A drone's propeller has to stand clear of its motor, and this part carries it there. Take the motor's top face as zero.

Motor side: two M3 threads 12 mm apart, and a 5.97 mm shaft that rises 6.5 mm from the middle. Propeller side: the hub's seat is at 15 mm. The hub is 26 mm across and 6 mm thick, with a 4 mm centre bore and two M3 holes 12 mm apart. A 2 mm cap with a 4.5 mm centre hole lies on top.

The part transmits 1.27 N m and 46 N of thrust, pushing or pulling, at up to 4,400 rpm. The propeller must be removable while this part stays on the motor. Centring matters more than anything else, because imbalance shakes the arm. We need 600 a year.

Both centring features belong on one axis, so I turn the part from 6061. A 6 mm bore, reamed 7 mm deep, sits over the shaft. At the other end a 3.95 mm pilot, 7.5 mm high, centres the propeller and ends just below the top of its cap.

The two screw pairs are set at right angles so that they miss each other. One pair goes down into the motor through 6 mm counterbores, which sink the heads below the propeller's seat. The other pair is tapped M3, 7.5 mm deep, for the propeller, which therefore comes off without disturbing the adapter. At 12 mm spacing, 1.27 N m loads each screw with 106 N.

The neck is 21 mm across and widens at 45° to a 25 mm head, which supports nearly the whole hub without carrying that diameter all the way down. Edges are chamfered 0.5 mm and the part is anodised.

CAD program (build123d, mm):

```python
"""Propeller adapter. The motor's top face, zero in the brief, lies at z = 31 here."""

from build123d import *

M3_CLEAR = 3.4
LEAD_IN = 0.5
BELL_TOP = 31
SHAFT_D = 6
ADAPTER_NECK_D, ADAPTER_D, ADAPTER_STEP, ADAPTER_TOP = 21, 25, 39, 46
ADAPTER_SEAT, ADAPTER_CBORE, ADAPTER_TAP = 40, 6, 7.5
ADAPTER_BORE_END, REAM_STOCK, ADAPTER_PILOT_D, ADAPTER_END = 38, 0.2, 3.95, 53.5
PROP_PITCH = 12


def fourfold(*points):
    """Each point with its mirror images about x and y."""
    return list(dict.fromkeys((sx * x, sy * y) for x, y in points for sx in (1, -1) for sy in (1, -1)))


def turned(profile):
    """A solid of revolution about z from (radius, z) corners."""
    with BuildPart() as body:
        with BuildSketch(Plane.XZ):
            with BuildLine():
                Polyline(*profile, close=True)
            make_face()
        revolve(axis=Axis.Z)
    return body.part


neck, r, bore, drilled, pilot = ADAPTER_NECK_D / 2, ADAPTER_D / 2, SHAFT_D / 2, (SHAFT_D - REAM_STOCK) / 2, ADAPTER_PILOT_D / 2
with BuildPart() as adapter:
    add(turned([(bore, BELL_TOP), (neck - LEAD_IN, BELL_TOP), (neck, BELL_TOP + LEAD_IN), (neck, ADAPTER_STEP), (r, ADAPTER_STEP + r - neck),
                (r, ADAPTER_TOP - LEAD_IN), (r - LEAD_IN, ADAPTER_TOP), (pilot, ADAPTER_TOP), (pilot, ADAPTER_END - LEAD_IN), (pilot - LEAD_IN, ADAPTER_END), (0, ADAPTER_END),
                (0, ADAPTER_BORE_END + 0.5), (drilled, ADAPTER_BORE_END + 0.5), (drilled, ADAPTER_BORE_END), (bore, ADAPTER_BORE_END)]))
    with Locations(*[(x, y, ADAPTER_TOP) for x, y in fourfold((0, PROP_PITCH / 2))]):
        CounterBoreHole(M3_CLEAR / 2, ADAPTER_CBORE / 2, ADAPTER_TOP - ADAPTER_SEAT)
    with Locations(*[(x, y, ADAPTER_TOP) for x, y in fourfold((PROP_PITCH / 2, 0))]):
        Hole(3 / 2, ADAPTER_TAP)
        Hole(2.5 / 2, ADAPTER_TAP + 1.5)

result = adapter.part
```
